Please design the former for a plug-in magnet coil. It holds 1,200 turns of 0.6 mm enamelled wire on a laminated core, 34 wide, 44 high and 46.6 mm long, with a groove 4 mm wide and 1 mm deep down each side. Datum: the core's axis and its rear face.

The unit is pushed down into a U-shaped yoke, onto a stop 40.5 mm below the axis. The legs are 76 mm apart, but grooves widen this to 81.4 mm over the first 3.9 mm from the rear face. Nothing may pass the pole faces, 47 mm from it.

A circuit board, 74 x 40 x 1.6 mm, stands upright, centred 65 mm above the axis, its back 5.5 mm from the rear face. Four 2.9 mm screws at ±33, ±16 from its centre pass through former and board from behind. The coil gives off about 8 W in 50 °C air. Make 5,000 a year.

The core must not shift under magnet blows, so the former is injection moulded round it. The plastic fills the core's side grooves and locks it. Flame-retardant PBT with glass takes the coil's warmth.

A 2 mm tube surrounds the core. Between the flanges lie 39.5 mm of length, and the winding is 15 mm high, at least 1.3 mm below their rims. The wire's copper is 1,200 x 0.283 = 339 mm² in 592 mm², a fill of 0.57, which ordinary winding reaches.

The front flange is 3 mm thick and 75 mm wide, so it passes between the legs. The rear flange is 4 mm thick at the middle and 81 mm wide; its edges are the tongues that run in the yoke's grooves. Draft thins them towards the tips, which gives them play. The lower corners and edges are bevelled so that the unit finds its way in blind.

A 2.5 mm back plate rises from the rear flange. Four 3 mm bosses on it hold the board clear.

The part in build123d (millimetres):

```python
"""Bobbin. The core's axis is x = z = 0 and its rear face is y = -25.5; the front is -y and up is +z."""

from build123d import *

DRAFT = 0.5
FRONT = (0, -1, 0)
UP = (0, 0, 1)
RIGHT = (1, 0, 0)
CORNERS = [(-1, 1), (1, 1), (-1, -1), (1, -1)]
CUT = Mode.SUBTRACT
SEAM_Y = -72.5
RELEASE_GAP = 0.4
STACK = 44
CORE_X = 17
YOKE_Y = (-25.5, -7.5)
BOBBIN_X = 37.5
BOBBIN_Z = 40.5
BOBBIN_Y = (-72, -69)
TONGUE_X = 40.5
TONGUE_T = 4
TUBE_T = 2
BOARD, BOARD_Y, BOARD_Z, BOARD_HOLE, BACK_Y = (74, 40, 1.6), -31, 65, (33, 16), -28
BOARD_SCREWS = [(i * BOARD_HOLE[0], BOARD_Z + k * BOARD_HOLE[1]) for i, k in CORNERS]


def feature(shape, both, mode):
    """Adds or cuts a shape, with its mirror images in the axes named by both."""
    shapes = [shape]
    for axis in both:
        shapes += [s.mirror(Plane.YZ if axis == "x" else Plane.XY) for s in shapes]
    add(shapes, mode=mode)


def block(x, y, z, way=None, mode=Mode.ADD, both=""):
    """A box over three spans (n stands for -n to n), drafted so that it narrows along way."""
    spans = [sorted(s) if isinstance(s, tuple) else (-s, s) for s in (x, y, z)]
    size, middle = Vector([b - a for a, b in spans]), Vector([(a + b) / 2 for a, b in spans])
    plane = Plane(middle, z_dir=way or UP)
    w, h, depth = (abs(size.dot(d)) for d in (plane.x_dir, plane.y_dir, plane.z_dir))
    with BuildPart(mode=Mode.PRIVATE) as box:
        with BuildSketch(Plane.XY.offset(-depth / 2)):
            Rectangle(w, h)
        extrude(amount=depth, taper=DRAFT if way else 0)
    feature(plane * box.part, both, mode)


def peg(at, d, length, way, mode=Mode.ADD, both="", draft=DRAFT):
    """A boss or hole that starts at a point."""
    with BuildPart(mode=Mode.PRIVATE) as pin:
        with BuildSketch():
            Circle(d / 2)
        extrude(amount=length, taper=draft)
    feature(Plane(at, z_dir=way) * pin.part, both, mode)


def hole(at, d, length, way, both=""):
    peg(at, d, length, way, CUT, both, draft=0)


def prism(plane, span, corners, mode=Mode.ADD, both=""):
    """A polygon on a main plane, extruded over a span of the third axis."""
    sign = sum(plane.z_dir)
    with BuildPart(mode=Mode.PRIVATE) as bar:
        with BuildSketch(plane.offset(sign * span[0])):
            Polygon(*corners, align=None)
        extrude(amount=span[1] - span[0], dir=plane.z_dir * sign)
    feature(bar.part, both, mode)


def about(middle, half):
    return (middle - half, middle + half)


def make_centre_core():
    """Ground shorter than the yoke's legs: it is never struck, and its gap keeps remanence from holding the armature."""
    with BuildPart() as core:
        block(CORE_X, (SEAM_Y + RELEASE_GAP, YOKE_Y[0]), STACK / 2)
        block(about(CORE_X, 1), about((SEAM_Y + YOKE_Y[0]) / 2, 2), STACK, mode=CUT, both="x")  # keys the bobbin
    return core.part


def spool():
    with BuildPart() as former:
        block((0, TONGUE_X), (YOKE_Y[0] - TONGUE_T, YOKE_Y[0]), BOBBIN_Z, RIGHT, both="x")
        block((0, BOBBIN_X), BOBBIN_Y, BOBBIN_Z, RIGHT, both="x")
        block((0, CORE_X + TUBE_T), (BOBBIN_Y[0] + 1, YOKE_Y[0] - 1), STACK / 2 + TUBE_T, RIGHT, both="x")
    return former.part


rear, tip, end = YOKE_Y[0], TONGUE_X + 0.5, -BOBBIN_Z - 0.5
with BuildPart() as bobbin:
    add(spool())
    prism(Plane.XZ, (SEAM_Y, rear), [(tip, 4), (BOBBIN_X, -8), (BOBBIN_X, -26), (27, end), (tip, end)], CUT, "x")  # lead-ins
    prism(Plane.YZ, (BOBBIN_X, tip), [(rear - TONGUE_T, 10), (rear - TONGUE_T, -8), (rear - 1.3, -8)], CUT, "x")
    prism(Plane.YZ, (-tip, tip), [(rear, end + 12), (rear - 2.5, end), (rear, end)], CUT)
    block(BOBBIN_X, (BACK_Y, rear), (BOBBIN_Z - 0.4, BOARD_Z + BOARD[1] / 2))  # back plate, which carries the board
    for x, z in BOARD_SCREWS:
        peg((x, BACK_Y, z), 7, BACK_Y - BOARD_Y, FRONT)
        hole((x, rear, z), 3.2, rear - BOARD_Y, FRONT)
    add(make_centre_core(), mode=CUT)

result = bobbin.part
```
